A fingertip pushes this piece along a slotted polycarbonate rail to draw a small blade through paper, with up to 20 N either way. Heights count from the top of the rail's beads, widths from the slot's centre. The slot is 8 mm wide; at -2.0 its walls turn outward at 45 degrees, to 5.2 mm at -3.2. The beads are 1 mm high, with outer top edges at 5.2 mm and flanks of 75 degrees, and walls 1 mm above them stop the travel. The steel blade is 0.5 mm thick, its point at -6.2 and its shoulders at -1.9; above them its head is 8 mm wide and 4 mm high, with two 1.2 mm holes. The sheet's top lies at -4.8. The piece must stay where it is left when the rail is tilted, and come out by hand to renew the blade. Yearly need: 50,000.

The blade is thrown away with its holder, so the cheapest secure joint is to mould ABS round it: plastic fills the two holes, and a web reaches down to the shoulders. A hollow keel, 19 mm long and 7.8 mm wide, guides it with 0.2 mm of play and ends 0.4 mm above the sheet. Four runners grip the beads from outside and keep the slot from opening.

Four prongs, 1.2 mm thick, do two jobs. Their pads are set 0.2 mm into the slot's walls; at 4.5 N/mm or less that is up to 0.9 N each, ample for a piece of about 3 g. Their barbs catch under the 45 degree faces and have sloping tops, so prising up the cap frees them.

The cap is 42 x 24.6 mm and sweeps up to a fin 7 mm high for the finger. The fin is cored from below to avoid sink.

The part in FreeCAD (millimetres):

```python
"""Slider. Moulded round the blade, and renewed with it. Origin: on the rail's beads, over the blade's point."""

from math import radians, tan
import FreeCAD as App
import Part
from FreeCAD import Vector

RIB = 1.2
DRAFT = 1
ROOT_R = 0.6
PLAY = 0.2  # running fits between mouldings
BED = 10
RAIL_T = 3.5
REBATE_H = 2.5
BEAD_Y = 5.2
BEAD_H = 1
BEAD_SLOPE = 75
CLAMP_H = 0.3
BEAD_FOOT = BEAD_Y + BEAD_H / tan(radians(BEAD_SLOPE))
RAIL_Z = BED + CLAMP_H
SLOT_W = 8
CAP_L = 42
CAP_W = 24.6
INDEX_W = 0.6
SLIDER_Z = RAIL_Z + RAIL_T + BEAD_H
RIM_H, CREST, INDEX_DEEP = 1.2, 7, 0.4
CONTOURS = [(RIM_H, CAP_L, CAP_W), (1.9, 38, 24.2), (2.5, 25, 23.8), (3.5, 13.5, 23),
            (5, 7.5, 20.5), (6.3, 4.5, 14.5), (CREST, 2, 6.5)]  # height, length and width
KEEL_L, KEEL_W, KEEL_H = 19, SLOT_W - PLAY, 4.4
BARB_X, BARB_L, BARB_OUT, BARB_LAND, PRONG_Z = 19, 3, 0.7, 0.3, -1.5
BARB_Z = REBATE_H - RAIL_T - BEAD_H - BARB_OUT
PAD_X, PAD_R, PAD_PRESS = 18, 0.7, 0.2  # drawn free: the slot's walls bend each prong in by so much
RUNNER_L, RUNNER_Y = 4.5, 8
WEB_L, WEB_T, CORE_L, CORE_TIP = 11, 2.4, 9, 2.6
FIN_CORES = [(side * y, roof, wide) for y, roof, wide in ((1.95, 4.8, 1.5), (6.5, 3.9, 4.2)) for side in (1, -1)]
BLADE_W, BLADE_H, BLADE_T, BLADE_R = 8, 8.3, 0.5, 0.3
SHOULDER_Y, KEY_D, KEY_PITCH, KEY_Y = 4.3, 1.2, 3.6, 6.3
TIP_Z = BED - 1.4
POINT_Z = TIP_Z - SLIDER_Z  # the blade's place in the slider


def ellipse(length, width, z):
    """An ellipse round the z axis, drawn from an end of its longer axis."""
    if length >= width:
        major, minor = Vector(length / 2, 0, z), Vector(0, width / 2, z)
    else:
        major, minor = Vector(0, width / 2, z), Vector(-length / 2, 0, z)
    return Part.Wire(Part.Ellipse(major, minor, Vector(0, 0, z)).toShape())


def polygon(points):
    """A closed outline through the points."""
    return Part.makePolygon(points + points[:1])


def rectangle(length, width, z):
    """A rectangle centred on the z axis."""
    x, y = length / 2, width / 2
    return polygon([Vector(-x, -y, z), Vector(x, -y, z), Vector(x, y, z), Vector(-x, y, z)])


def rounded(length, width, radius, place=(0, 0, 0)):
    """A rectangle with round corners, centred on a place."""
    x, y = length / 2 - radius, width / 2 - radius
    arcs = [
        Part.makeCircle(radius, Vector(*place) + Vector(cx, cy, 0), Vector(0, 0, 1), start, start + 90)
        for cx, cy, start in ((x, y, 0), (-x, y, 90), (-x, -y, 180), (x, -y, 270))
    ]
    edges = []
    for arc, following in zip(arcs, arcs[1:] + arcs[:1]):
        edges += [arc, Part.makeLine(arc.Vertexes[-1].Point, following.Vertexes[0].Point)]
    return Part.Wire(edges)


def make_seat():
    """The blade's wide end, from its shoulders up, with the holes that key it into the moulding."""
    keys = [
        Part.makeCylinder(KEY_D / 2, BLADE_T, Vector(x, -BLADE_T / 2, POINT_Z + KEY_Y), Vector(0, 1, 0))
        for x in (-KEY_PITCH / 2, KEY_PITCH / 2)
    ]
    seat = Part.makeBox(BLADE_W, BLADE_T, BLADE_H - SHOULDER_Y,
                        Vector(-BLADE_W / 2, -BLADE_T / 2, POINT_Z + SHOULDER_Y))
    corners = [e for e in seat.Edges if abs(e.tangentAt(e.FirstParameter).y) > 0.9]
    return seat.makeFillet(BLADE_R, corners).cut(keys)


root, out = (KEEL_W - PLAY) / 2, KEEL_W / 2 + BARB_OUT

# oval cap that sweeps up into the finger fin
contours = [ellipse(length, width, z) for z, length, width in CONTOURS]
fin = Part.makeLoft(contours, True, False, False, 8)
base = min(fin.Faces, key=lambda face: face.CenterOfMass.z)
cap = fin.fuse(base.extrude(Vector(0, 0, -RIM_H)))

# index notch over the cut line
cap = cap.cut(Part.makeBox(CAP_L, INDEX_W, 2 * INDEX_DEEP,
                           Vector(-CAP_L / 2, -INDEX_W / 2, CREST - INDEX_DEEP)))

# hollow keel, its walls drafted on both sides
thin = KEEL_H * tan(radians(DRAFT / 2))
hollow_l, hollow_w = KEEL_L - 2 * RIB, KEEL_W - 2 * RIB
hollow = Part.makeLoft([
    rounded(hollow_l, hollow_w, ROOT_R),
    rounded(hollow_l + 2 * thin, hollow_w + 2 * thin, ROOT_R + thin, (0, 0, -KEEL_H)),
], True)
keel = Part.makeLoft([
    rectangle(KEEL_L, KEEL_W, 0),
    rectangle(KEEL_L - 2 * thin, KEEL_W - 2 * thin, -KEEL_H),
], True).cut(hollow)

# web that holds the blade down to its shoulders
web_z = POINT_Z + SHOULDER_Y
web = Part.makeBox(WEB_L, WEB_T, -web_z, Vector(-WEB_L / 2, -WEB_T / 2, web_z))

# four spring prongs
prong_x = KEEL_L / 2 - RIB + PLAY
prong = Part.makeBox(BARB_X - prong_x, RIB, PRONG_Z + KEEL_H, Vector(prong_x, root - RIB, -KEEL_H))

# their barbs let go when the cap is prised up
barb = Part.Face(polygon([
    Vector(BARB_X, y, z)
    for y, z in ((root, -KEEL_H), (out, BARB_Z - BARB_LAND), (out, BARB_Z), (root, BARB_Z + out - root))
])).extrude(Vector(-BARB_L, 0, 0))

# their pads rub on the slot's walls, so the slider stays where it is left
pad = Part.makeCylinder(PAD_R, PRONG_Z - BARB_Z, Vector(PAD_X, SLOT_W / 2 + PAD_PRESS - PAD_R, BARB_Z))

# runners tie the rail's halves
runner = Part.Face(polygon([
    Vector(KEEL_L / 2, y, z)
    for y, z in ((BEAD_Y + PLAY / 2, 0), (BEAD_FOOT + PLAY / 2, -BEAD_H), (RUNNER_Y, -BEAD_H), (RUNNER_Y, 0))
])).extrude(Vector(-RUNNER_L, 0, 0))

quarter = prong.multiFuse([barb, pad, runner])
fittings = [quarter, quarter.mirror(Vector(0, 0, 0), Vector(0, 1, 0))]
fittings += [half.mirror(Vector(0, 0, 0), Vector(1, 0, 0)) for half in fittings]
slider = cap.multiFuse([keel, web] + fittings).removeSplitter()

# the fin is cored out
for y, roof, wide in FIN_CORES:
    core = Part.makeLoft([
        rounded(CORE_L, wide, 2 * PLAY, (0, y, 0)),
        rounded(CORE_TIP, wide - 2 * PLAY, 2 * PLAY, (0, y, roof)),
    ], True)
    slider = slider.cut(core)

result = slider.cut(make_seat())
Part.show(result)
```
